Three of these springs link a holding brake's armature to its hub, 18,000 a year in all. Each must pass on 180 N along its length in either direction without play, let the armature move 0.3 mm away from the hub, and draw it back with about 60 N. The screws are M4, one in the armature and one in the hub flange, 38 mm apart; the two faces stand 2 mm apart when the brake is released, and each end rests on a washer 9 mm wide and 0.8 mm thick on its own side.

A flat leaf is stiff along its length and soft across it, which is just what the two movements ask for. It is stamped from hard spring strip, 13 mm wide and 0.8 mm thick, with round ends and 4.1 mm holes.

With 180 N the section at a hole sees 180 / (8.9 × 0.8) = 25 MPa. Pushed instead of pulled, the 29 mm between the washers would buckle only above 1 kN.

The washers hold the ends 0.4 mm out of line, so the leaf has a shallow joggle of 2° in the middle. It is bent further than that before fitting, and this supplies the 60 N. Across its length the leaf gives 56 N per mm, so its free ends must stand 60 / 56 = 1.07 mm further out of line, 1.47 mm in all; over the joggle's 11.5 mm that is 7.3°. The free joggle is therefore set at 7.3°, 5.3° more than when fitted. At 9° the ends would stand 1.41 mm further out of line and pull with 1.41 × 56 = 79 N, a third too much. The model shows the fitted shape, and gives the further bend as a figure: a leaf made with only its 2° would not draw the armature back. The 0.3 mm stroke adds about 17 N, and bending then peaks near 800 MPa. That is why the strip has to be hard.

The model, in CadQuery:

```python
"""Brake spring. A tangential leaf along X: its low end is screwed to the armature, its high end to the hub.

Drawn as fitted; the free leaf's joggle is bent to 7.3 degrees, for 60 N.
"""

from math import radians, sin, tan
import cadquery as cq

SPRING_ROOM = 2
SPRING_T = 0.8
SPRING_W = 13
SPRING_PCD = 90
SPRING_SPAN = 50
SPRING_HOLE_D = 4.1
SPRING_JOGGLE = 2  # degrees as fitted
WASHER = (4.3, 9, 0.8)
SPRING_CHORD = SPRING_PCD * sin(radians(SPRING_SPAN / 2))
SPRING_STEP = 2 * WASHER[2] + SPRING_T - SPRING_ROOM
SPRING_RAMP = SPRING_STEP / tan(radians(SPRING_JOGGLE))

reach = (SPRING_CHORD + SPRING_W) / 2
under = [(-reach, 0), (-SPRING_RAMP / 2, 0), (SPRING_RAMP / 2, SPRING_STEP), (reach, SPRING_STEP)]
outline = (
    cq.Workplane("XY")
    .slot2D(SPRING_CHORD + SPRING_W, SPRING_W)
    .pushPoints([(-SPRING_CHORD / 2, 0), (SPRING_CHORD / 2, 0)])
    .circle(SPRING_HOLE_D / 2)
    .extrude(SPRING_ROOM)
)
spring = (
    cq.Workplane("XZ")
    .polyline(under + [(x, z + SPRING_T) for x, z in under[::-1]])
    .close()
    .extrude(SPRING_W, both=True)
    .intersect(outline)
)

result = spring
```
